This is the left half of the gear case in a walking toy; the right half meets it on the mid-plane and will follow your joint. Positions are (back, up) in mm from the crank axis, depths from the mid-plane.

- Three 2 x 20 mm pins, centred on the mid-plane, at (1.7, 12.2), (12.2, 9.0) and (13.0, -1.0). Their gears are 17.7, 15.7 and 13.2 mm across and reach depths of 3.8, 7.4 and 7.4. The crank shaft's gear, 20.2 mm across, lies in the other half.
- Crank hub: 5.6 mm journal from depth 7.8 to 15.5, between the shaft's 6.4 mm collar, which ends at 7.4, and the crank's 8.5 mm neck; 27 N with a leg held in mid-swing, 80 rpm, greased.
- Motor on the mid-plane: can 20.1 mm, 15.1 over its side flats, 25 long, with a 6.1 mm boss at each end. Its front is 12.5 mm from the third pin, along a line falling 20° rearward. Rear tabs, 6.6 mm to each side of its axis on the mid-plane, need access.
- Torso: flat seats at depth 10 with 3.1 mm sockets at (-8.5, 10) and (21, 12). Its ribs begin at depth 12 and its wall at 18; both are open within 8 mm of the crank axis.

200,000 a year.

All the axes have to sit in one piece to hold the gear centres, so I mould the half in ABS with 1.5 mm walls and every seat formed in the same mould.

The pins stand in blind holes that end at depth 10.2, which traps them once the case is closed. Bosses stop 0.2 mm short of each gear. The crank's bearing is a 5.75 mm bore, 7.7 mm long, standing out from the case. 27 N over 5.6 x 7.7 mm is 0.6 MPa, which greased plastic bears at this speed.

The motor lies in a cradle shaped to its can and flats, so it can't turn, with 0.3 mm of end play. Openings behind its end cap and on its flat clear the rear boss and tabs and let air in. Two 3 mm spigots on the outside locate the case in the torso. Three posts take the screws from the other half, and their spigots line the halves up.

CAD program (build123d, mm):

```python
"""Gearbox left. x runs back and z up from a point 87 mm below the crank axis; depth runs from the mid-plane along -y."""

import functools
import math
from build123d import *

def polar(at, distance, degrees):
    """The place in the side view that lies at a distance and an angle from another."""
    return at[0] + distance * math.cos(math.radians(degrees)), at[1] + distance * math.sin(math.radians(degrees))


WALL = 1.5
DRAFT, PIN_DRAFT = 2, 0.6  # degrees: on the opening behind the motor; on posts, holes and the motor's seat
PAST = 1.0  # a form runs so far past its seam before it is trimmed
LEFT, RIGHT = -1, 1  # the sign of y on the animal's sides
PLAY, SNUG, GRIP = 0.25, 0.1, 0.1  # on the diameter: a running fit, a seat, a press fit on a knurl, splines or flats
CLOSE = 0.15  # a greased running fit whose bore tapers with its pin: the crank's bearing
LEAD = 0.3  # the chamfer that leads a spigot, peg or shaft into its hole
PILOT_D = 1.9
SCREW_HOLE_D = 2.5
PILLAR_D, SPIGOT_D, SPIGOT_L = 5.8, 4.4, 1.5  # the post that takes a screw's thread
TUBE_D, WELL_D, SEAT = 7.2, 4.8, 1.6  # the post that takes its head, and the floor under the head
PEG_POST_D, PEG_D, PEG_L = 4.6, 2.2, 2.5  # a peg that grips bears on the flats of a six-sided socket, whose corners take what gives way
PIN_D = 2
PIN_L = 20
RIB, LUG = 1.3, 1.5  # a rib's thickness; a lug's, on each side of the seam
DEEP = 34  # deeper than any shell
HIP = (0, 69)
CRANK_RISE = 18
CRANK_AT = (HIP[0], HIP[1] + CRANK_RISE)
JOURNAL_D, JOURNAL = 5.6, (7.8, 15.5)  # the crank's hub runs in the gearbox, between these depths
END_PLAY = 0.2
MODULE = 0.5
PINION_TEETH = 10
SECOND_TEETH = 30
THIRD_TEETH = 34
LAST_MODULE, LAST_TEETH, OUTPUT_TEETH = 0.6, 9, 32  # the last stage bears most, and is coarser; 87 : 1 in all
THIRD_WAY, SECOND_WAY, CROWN_WAY, MOTOR_WAY = 82, -17, -85.5, -20  # degrees: from the crank shaft on, each axis as seen from the one before
THIRD_AT = polar(CRANK_AT, LAST_MODULE * (OUTPUT_TEETH + LAST_TEETH) / 2, THIRD_WAY)
SECOND_AT = polar(THIRD_AT, MODULE * (THIRD_TEETH + PINION_TEETH) / 2, SECOND_WAY)
CROWN_AT = polar(SECOND_AT, MODULE * (SECOND_TEETH + PINION_TEETH) / 2, CROWN_WAY)
GEAR_HUB_END = 7.4
CROWN_HUB, SECOND_HUB, THIRD_HUB = (0, GEAR_HUB_END), (0, GEAR_HUB_END), (-4.2, 3.8)  # depths of the two ends
MOTOR_D = 20.1
MOTOR_FLATS = 15.1
MOTOR_L = 25
MOTOR_CAP = 5
MOTOR_BOSS_D = 6.1
MOTOR_TAB_X = 6.6
MOTOR_WINDOW = 11  # the case is open behind the end cap and on its flats, for the boss and tabs of any maker's can, and for air
MOTOR_FRONT = 12.5
CASE = ((-14, 75.5), (-14, 80), (-11.5, 103), (-4, 110.3), (9.5, 112.5), (14, 111.3), (26.6, 98), (28.8, 94.5), (20.1, 70.5), (11, 70.2),
        (-11.5, 73.3))
CASE_HALF, CASE_BOSS_END, CASE_SPIGOT_D, CASE_SPIGOT_END = 10, 11.5, 3, 13
CASE_SCREWS, CASE_SPIGOTS = ((-10, 77), (10.5, 108.5), (12, 74)), ((-8.5, 97), (21, 99))
PLUG_PITCH = 1.5
SOCKET_PIN_D = 0.5
SOCKET_PIN_L = 2.7
SOCKET_FACES = (-2.2, 1.3)
SOCKET_H = 4.5
SOCKET_WALL = 0.5
SOCKET_FLOOR = 1.3
PLUG_KEY = 0.6


def area_of(outline):
    return sum(a[0] * b[1] - b[0] * a[1] for a, b in zip(outline, (*outline[1:], outline[0]))) / 2


def inset(outline, by):
    """The outline moved inward by a distance, with mitred corners."""
    turn, out = math.copysign(1, area_of(outline)), []
    for k, p in enumerate(outline):
        a, b = outline[k - 1], outline[(k + 1) % len(outline)]
        (ux, uz), (vx, vz) = (((q[0] - r[0]) / math.dist(q[:2], r[:2]), (q[1] - r[1]) / math.dist(q[:2], r[:2])) for q, r in ((p, a), (b, p)))
        mitre = turn * by / (1 + ux * vx + uz * vz)
        out.append((p[0] - (uz + vz) * mitre, p[1] + (ux + vx) * mitre, *p[2:]))
    return out


def edges_of(outline, depth):
    """The outline at a depth: lines from corner to corner, splines through the points that have a third value."""
    points = [Vector(p[0], -depth, p[1]) for p in outline]
    corners = [k for k, p in enumerate(outline) if len(p) == 2]
    runs = [(points * 2)[a:b + 1] for a, b in zip(corners, (*corners[1:], corners[0] + len(points)))]
    return [Edge.make_spline(run) if len(run) > 2 else Edge.make_line(*run) for run in runs]


def ring(outline, depth):
    return Wire(edges_of(outline, depth))


def prism(outline, low, high, draft=DRAFT, true_at=0):
    """The outline drawn from one depth to another, narrowing outward by its draft."""
    return Solid.make_loft([ring(inset(outline, (depth - true_at) * math.tan(math.radians(draft))), depth) for depth in (low, high)], ruled=True)


def post(at, d, low, high, draft=PIN_DRAFT):
    """A round post or hole across the body: d at the depth low, narrowing toward high."""
    taper = abs(high - low) * math.tan(math.radians(draft))
    plane = Plane((at[0], -low, at[1]), x_dir=(0.6, 0, 0.8), z_dir=(0, low - high, 0))
    return Solid.make_cone(d / 2, d / 2 - taper, abs(high - low), plane) if draft else Solid.make_cylinder(d / 2, abs(high - low), plane)


def spigot(at, d, root, tip):
    """A post with a lead-in at its tip."""
    stud = post(at, d, root, tip)
    return stud.chamfer(LEAD, None, [stud.edges().filter_by(GeomType.CIRCLE).sort_by(SortBy.RADIUS)[0]])


def lead_in(at, d, face, into=1):
    """The chamfer at the mouth of a hole that runs from a face into greater depth, or (-1) toward the seam."""
    return post(at, d + 2 * (LEAD + 0.1), face - into * 0.1, face + into * (LEAD + 0.2), 45)


def hexagon(at, flats):
    return [polar(at, flats / math.sqrt(3), 60 * k) for k in range(6)]


def depth_on(solid):
    """The depth of a solid's face, as a function of x and z."""
    return lambda x, z: max(-point.Y for point, _ in solid.find_intersection_points(Axis((x, 0, z), (0, -1, 0))))


class Half:
    """A shell in the making. The cavity forms its skin, with studs on it and wells in it; the core clears its rooms, between ribs
    and through openings; spigots stand beyond the seam, and pilots are the blind holes in them."""

    def __init__(self, skin, *rooms):
        self.skin, self.rooms = skin, list(rooms)
        self.studs, self.wells, self.ribs, self.openings, self.spigots, self.pilots = [], [], [], [], [], []

    def pillar(self, at, d, low, draft=PIN_DRAFT):
        self.ribs.append(post(at, d, low, DEEP, -draft))

    def floor(self, at, low):
        """How deep a pilot hole runs: to the wall, or as far as its pin may."""
        under_skin = min(depth_on(self.skin)(*polar(at, PILOT_D * out, a)) for out in (0.55, 1) for a in range(20, 380, 60)) - 1.1
        return min(under_skin, low + 10 * PILOT_D)

    def screw(self, at, takes_head, gap=0, reach=SPIGOT_L):
        """This shell's share of a screw joint; a gap leaves room for a lug between the posts."""
        if takes_head:
            self.pillar(at, TUBE_D, gap or -0.5)
            self.openings += [post(at, SPIGOT_D + SNUG, gap - 0.8, gap + reach), lead_in(at, SPIGOT_D + SNUG, gap),
                              post(at, SCREW_HOLE_D, gap, gap + reach + SEAT + 0.5, 0)]
            self.wells.append(post(at, WELL_D, gap + reach + SEAT, DEEP, -PIN_DRAFT))
        else:
            self.pillar(at, PILLAR_D, gap or -0.5)
            self.spigots.append(spigot(at, SPIGOT_D, gap + 0.5, -gap - reach))
            self.pilots.append(post(at, PILOT_D, -gap - reach, self.floor(at, -gap - reach)))

    def rib(self, start, end, low=-0.5, thick=RIB):
        way = math.degrees(math.atan2(end[1] - start[1], end[0] - start[0]))
        self.ribs.append(prism(box(start, way, 0, math.dist(start, end), thick), low, DEEP, -PIN_DRAFT, low))

    def peg(self, at, socket, gap=0, grips=False, long=PEG_L):
        """This shell's share of a peg and its socket; one that grips has six flats."""
        self.pillar(at, PEG_POST_D, gap or -0.5)
        if socket and grips:
            self.openings += [prism(hexagon(at, PEG_D - GRIP), gap - 0.8, gap + long + 0.3, PIN_DRAFT, gap), lead_in(at, PEG_D, gap)]
        elif socket:
            self.openings += [post(at, PEG_D + SNUG, gap - 0.8, gap + long + 0.3, 0), lead_in(at, PEG_D + SNUG, gap)]
        else:
            self.spigots.append(spigot(at, PEG_D, gap + 0.5, -gap - long))

    def lug_hole(self, at):
        """A hole in a lug that lies between two posts of the torso."""
        self.openings.append(post(at, SPIGOT_D + PLAY, -0.8, LUG + 1, 0))
        self.wells.append(lead_in(at, SPIGOT_D + PLAY, LUG, -1))

    def standoff(self, at, low):
        self.pillar(at, PILLAR_D - 0.6, low)
        self.openings.append(post(at, PILOT_D, low - 0.5, self.floor(at, low)))

    @functools.cached_property
    def body(self):
        with BuildPart() as body:
            add(self.skin)
            if self.studs:
                add(self.studs)
            if self.wells:
                add(self.wells, mode=Mode.SUBTRACT)
        return body.part

    @functools.cached_property
    def hollow(self):
        with BuildPart() as hollow:
            add(self.rooms)
            add(self.ribs, mode=Mode.SUBTRACT)
            if self.openings:
                add(self.openings)
        return hollow.part

    def piece(self, side=LEFT):
        with BuildPart() as shell:
            add(self.body)
            add(self.hollow, mode=Mode.SUBTRACT)
            add(Solid.make_box(400, 5, 400, Plane((-200, 0, -150))), mode=Mode.SUBTRACT)
            if self.spigots:
                add(self.spigots)
            if self.pilots:
                add(self.pilots, mode=Mode.SUBTRACT)
            if side == RIGHT:
                mirror(about=Plane.XZ, mode=Mode.REPLACE)
        return shell.part


def box(at, way, start, end, width):
    """A rectangle in the side view that runs from start to end along a way."""
    return [polar(polar(at, along, way), aside * width / 2, way + 90) for along, aside in ((start, -1), (end, -1), (end, 1), (start, 1))]


def on_seam(at, way):
    """A plane on the seam whose z runs along a way in the side view, and whose y is the product's."""
    c, s = polar((0, 0), 1, way)
    return Plane((at[0], 0, at[1]), x_dir=(s, 0, -c), z_dir=(c, 0, s))


def bore(at, way, start, end, d):
    """A round passage that lies in the seam."""
    return Solid.make_cylinder(d / 2, end - start, on_seam(at, way).offset(start))


@functools.cache
def case_half(side):
    can_end, flat = MOTOR_FRONT + MOTOR_L + END_PLAY, MOTOR_FLATS / 2
    sleeve = lambda grow: bore(CROWN_AT, MOTOR_WAY, 0, 50, MOTOR_D + 2 * grow) & prism(box(CROWN_AT, MOTOR_WAY, MOTOR_FRONT - grow, can_end + grow, 30),
                                                                                     -PAST, flat + grow, PIN_DRAFT, flat)
    half = Half(prism(CASE, -0.7, CASE_HALF, 1), prism(inset(CASE, WALL), -1.2, CASE_HALF - WALL, 1))
    half.studs += [sleeve(WALL + SNUG / 2)] + [spigot(at, CASE_SPIGOT_D, CASE_HALF - 1, CASE_SPIGOT_END) for at in CASE_SPIGOTS]
    half.openings += [sleeve(SNUG / 2), bore(CROWN_AT, MOTOR_WAY, MOTOR_FRONT - 3, MOTOR_FRONT + 1, MOTOR_BOSS_D + SNUG),
                      prism(box(CROWN_AT, MOTOR_WAY, can_end - 1, can_end + 3, 2 * MOTOR_TAB_X + 2), -1.3, MOTOR_WINDOW / 2),
                      prism(box(CROWN_AT, MOTOR_WAY, can_end - MOTOR_CAP - 1, can_end + SNUG / 2, MOTOR_WINDOW), 0, CASE_HALF, PIN_DRAFT, flat)]
    for at in CASE_SCREWS:
        half.screw(at, side == RIGHT)
    for at, hub in ((THIRD_AT, THIRD_HUB), (SECOND_AT, SECOND_HUB), (CROWN_AT, CROWN_HUB)):
        face = (hub[1] if side == LEFT else -hub[0]) + END_PLAY
        half.pillar(at, PIN_D + 2 * RIB, face)
        half.studs.append(post(at, PIN_D + 2 * WALL, CASE_HALF - 1, CASE_BOSS_END))
        half.openings += [post(at, PIN_D + 0.02, PIN_L / 2 + END_PLAY, face - 0.2, -PIN_DRAFT), lead_in(at, PIN_D + SNUG, face)]
    # the crank's bearing; the cranks' necks bear on its outer end
    half.pillar(CRANK_AT, JOURNAL_D + 2 * RIB, GEAR_HUB_END + END_PLAY)
    half.studs.append(post(CRANK_AT, JOURNAL_D + CLOSE + 2 * WALL, CASE_HALF - 1, JOURNAL[1] - END_PLAY))
    half.wells += [post(CRANK_AT, JOURNAL_D + CLOSE, JOURNAL[1], GEAR_HUB_END), lead_in(CRANK_AT, JOURNAL_D + CLOSE, JOURNAL[1] - END_PLAY, -1)]
    return half


UP = (Align.CENTER, Align.CENTER, Align.MIN)


def housing(ways, less, low, high, mode=Mode.ADD):
    """Adds or cuts a block round a socket's row of pins, the first of which is the origin; less takes a wall off it."""
    with Locations(((ways - 1) * PLUG_PITCH / 2, sum(SOCKET_FACES) / 2, low)):
        Box((ways + 1) * PLUG_PITCH - 2 * less, SOCKET_FACES[1] - SOCKET_FACES[0] - 2 * less, high - low, align=UP, mode=mode)


def keys(ways, wide, low, mode=Mode.ADD):
    """Adds a plug's two ribs, or cuts their slots: they lie on one side, so that it fits only one way round."""
    with Locations(*((k * PLUG_PITCH, SOCKET_FACES[0] + SOCKET_WALL, low) for k in (0, ways - 1))):
        Box(wide, 2 * SOCKET_WALL, SOCKET_H - low, align=UP, mode=mode)


def socket(ways):
    with BuildPart() as body:
        housing(ways, 0, 0, SOCKET_H)
        housing(ways, SOCKET_WALL, SOCKET_FLOOR, SOCKET_H, Mode.SUBTRACT)
        keys(ways, PLUG_KEY + SNUG, SOCKET_FLOOR, Mode.SUBTRACT)
        with Locations(*((k * PLUG_PITCH, 0, -SOCKET_PIN_L) for k in range(ways))):
            Cylinder(SOCKET_PIN_D / 2, SOCKET_PIN_L + SOCKET_H - 0.5, align=UP)
    return body.part


result = case_half(LEFT).piece()
```
